We need a cover for the drive electronics at the back of a joint actuator. It also takes about 4 W from six MOSFETs. Measure rearward from the housing's rear face.

The cover centres on a 75.96 mm spigot, 1.5 mm high. M2.5 threads lie on a 65 mm circle at 57°, 147°, 237° and 327°. Two 2 mm dowels, on 66.5 mm at 70° and 255°, reach back 11.8 mm. The board is 74 mm across, with its underside at 8.6. The MOSFETs hang 1 mm below it at x 25.5, y −11.25 to 11.25. Four screw heads, 4.7 mm across, hang 1.4 mm below the board on the 65 mm circle at 45°, 135°, 225° and 315°; the motor socket's pins hang 0.8 mm below it at x 29.7 to 32.9, y −9.2 to 6.7. Other tall parts stay within radius 27 and left of x = 21.

Sockets reach 18.6: power, 10.2 × 5.2 mm, at (0, ±22); CAN, 4.4 × 9.65 mm, at (−18, ±7.5), latching on the +x side. A turning tube, 16.98 mm across, ends at 18.6. Stay within 22 mm and 80 mm diameter. Yearly need: 1,500.

Heat decides the material: 6061 aluminium, turned from bar and milled inside. The pocket for the tall parts is 55 mm across, but I leave the segment beyond x = 22 solid as a heat seat. A bed 0.7 mm deep in it locates a 2 mm silicone pad, which the MOSFETs squeeze by 0.5 mm.

The side wall is 2 mm round the board, and the floor round the sockets is 1.5 mm. The floor's outer face lies 18.9 mm behind the housing, so the sockets end just inside it. The CAN openings are shifted 1.6 mm toward the latches to let the plugs in. The tube's hole is 17.5 mm, 0.26 mm clear all round.

Only a 58 mm boss has the full depth. Outside it the cap steps forward by 3.9 mm, and the screw heads sink into that step, which keeps the screws short. Two blind 2.4 mm holes take the dowels' ends; as these are not opposite, the cap fits one way only.

CAD program (CadQuery, mm):

```python
"""Rear cap. z runs forward from the floor's outer face; the housing's rear face is at z = 18.9.

Angles run anticlockwise as seen from the housing.
"""

import math
import cadquery as cq

EDGE = 0.3
LEAD_IN = 0.5
LENGTH = 70.4
BODY_D = 80
FLANGE_H, SPLINE_H, RACE_PROUD, RING_H, BRIM_H = 3, 6.5, 1, 16, 3
FRONT_FLANGE_H, WAIST_H, REAR_FLANGE_H, CAP_H = 8, 9, 5, 15
HOUSING_H = FRONT_FLANGE_H + WAIST_H + REAR_FLANGE_H
Z_FLANGE = LENGTH - FLANGE_H
Z_SPLINE = Z_FLANGE - SPLINE_H
Z_RING_TOP = Z_SPLINE - RACE_PROUD
Z_RING = Z_RING_TOP - RING_H
Z_FRONT = Z_RING - BRIM_H
Z_REAR = Z_FRONT - HOUSING_H
Z_CAP = Z_REAR - CAP_H
M25_CLEAR = 2.9
STATOR_ENTRY_D = 60.5
SPIGOT_D = 76
PLATE_H = 2
REAR_PCD = 65
CAP_ANGLES = [57 + k * 90 for k in range(4)]
DOWEL_D = 2
DOWEL_ANGLES = (70, 255)
DOWEL_PCD = STATOR_ENTRY_D + 3 * DOWEL_D  # each stands 1.5 diameters from the stator's bore
Z_PLATE = Z_REAR - PLATE_H
PILLAR_H = 5
BOARD_T = 1.6
FET_H = 1
FET_X = 25.5
Z_BOARD_TOP = Z_PLATE - PILLAR_H
Z_BOARD = Z_BOARD_TOP - BOARD_T
POWER_AT = [(0, 22), (0, -22)]
BUS_AT = [(-18, 7.5), (-18, -7.5)]
CAP_BOSS_D, CAP_FLOOR, POCKET_D, POCKET_R, SEAT_X = 58, 1.5, 55, 5, 22
COUNTERBORE_D, COUNTERBORE_H, CAP_BORE = 5, 3, 17.5
PORT_L, POWER_PORT_W, BUS_PORT_W, PORT_R, LATCH_SIDE, CAP_KEY_D, CAP_KEY_H = 12, 7.6, 10, 2, 1.6, 2.4, 2
PAD_L = 28
PAD_W = 6
PAD_T = 2
PAD_SQUEEZE = 0.5
BED_W, BED_H, BED_R, BED_MARGIN = 10, 0.7, 2, 0.5
Z_PAD = Z_BOARD - FET_H - PAD_T + PAD_SQUEEZE
Z_SEAT = Z_PAD + BED_H


def turned(datum, outside, inside):
    """A turned piece's two contours, as rows (diameter, height, chamfer) from the bottom up, measured from its datum face."""
    return [[(row[0], row[1] - datum, row[2] if len(row) > 2 else 0) for row in rows] for rows in (outside, inside)]


REAR_CAP = turned(
    0,
    [(CAP_BOSS_D, 0, LEAD_IN), (CAP_BOSS_D, Z_CAP), (BODY_D, Z_CAP, EDGE), (BODY_D, Z_REAR, EDGE)],
    [(CAP_BORE, 0, EDGE), (CAP_BORE, Z_SEAT), (SPIGOT_D, Z_SEAT), (SPIGOT_D, Z_REAR, EDGE)])


def polar(radius, angle):
    return radius * math.cos(math.radians(angle)), radius * math.sin(math.radians(angle))


def bolt_circle(pcd, angles):
    return [polar(pcd / 2, angle) for angle in angles]


def corners(contours):
    """The corners (radius, height) of a turned piece's half section: up the outside, down the inside, chamfers cut."""
    outside, inside = contours
    rows = [(cq.Vector(d / 2, z), edge) for d, z, edge in outside + inside[::-1]]
    points = []
    for k, (point, edge) in enumerate(rows):
        neighbours = rows[k - 1][0], rows[(k + 1) % len(rows)][0]
        points += [point + (other - point).normalized() * edge for other in neighbours] if edge else [point]
    return [(point.x, point.y) for point in points]


def cap_pocket():
    """The room for the board's tall parts; the segment that stays is the MOSFETs' heat seat."""
    half_chord = math.sqrt((POCKET_D / 2) ** 2 - SEAT_X ** 2)
    return (
        cq.Workplane("XY", origin=(0, 0, CAP_FLOOR))
        .moveTo(SEAT_X, -half_chord)
        .lineTo(SEAT_X, half_chord)
        .threePointArc((-POCKET_D / 2, 0), (SEAT_X, -half_chord))
        .close()
        .extrude(Z_SEAT)
        .edges("|Z")
        .fillet(POCKET_R)
    )


def pad_bed():
    """The thermal pad's recess in the heat seat, open toward the pocket."""
    return (
        cq.Workplane("XY", origin=(0, 0, Z_PAD))
        .center(FET_X + (PAD_W - BED_W) / 2 + BED_MARGIN, 0)
        .rect(BED_W, PAD_L + 2 * BED_MARGIN)
        .extrude(BED_H)
        .edges("|Z")
        .fillet(BED_R)
    )


def cap_ports(at, length, width):
    return (
        cq.Workplane("XY")
        .pushPoints(at)
        .rect(length, width)
        .extrude(CAP_FLOOR)
        .edges("|Z")
        .fillet(PORT_R)
    )


cap = (
    cq.Workplane("XZ")
    .polyline(corners(REAR_CAP))
    .close()
    .revolve(360, (0, 0, 0), (0, 1, 0))
    .cut(cap_pocket())
    .cut(pad_bed())
    .cut(cap_ports(POWER_AT, PORT_L, POWER_PORT_W))
    .cut(cap_ports([(x + LATCH_SIDE, y) for x, y in BUS_AT], BUS_PORT_W, PORT_L))
)

cap = (
    cap.copyWorkplane(cq.Workplane("XY", origin=(0, 0, Z_CAP)))
    .pushPoints(bolt_circle(REAR_PCD, CAP_ANGLES))
    .circle(COUNTERBORE_D / 2)
    .cutBlind(COUNTERBORE_H)
    .pushPoints(bolt_circle(REAR_PCD, CAP_ANGLES))
    .circle(M25_CLEAR / 2)
    .cutBlind(Z_SEAT - Z_CAP)
)

cap = (
    cap.copyWorkplane(cq.Workplane("XY", origin=(0, 0, Z_SEAT)))
    .pushPoints(bolt_circle(DOWEL_PCD, DOWEL_ANGLES))
    .hole(CAP_KEY_D, CAP_KEY_H)
)

result = cap
```
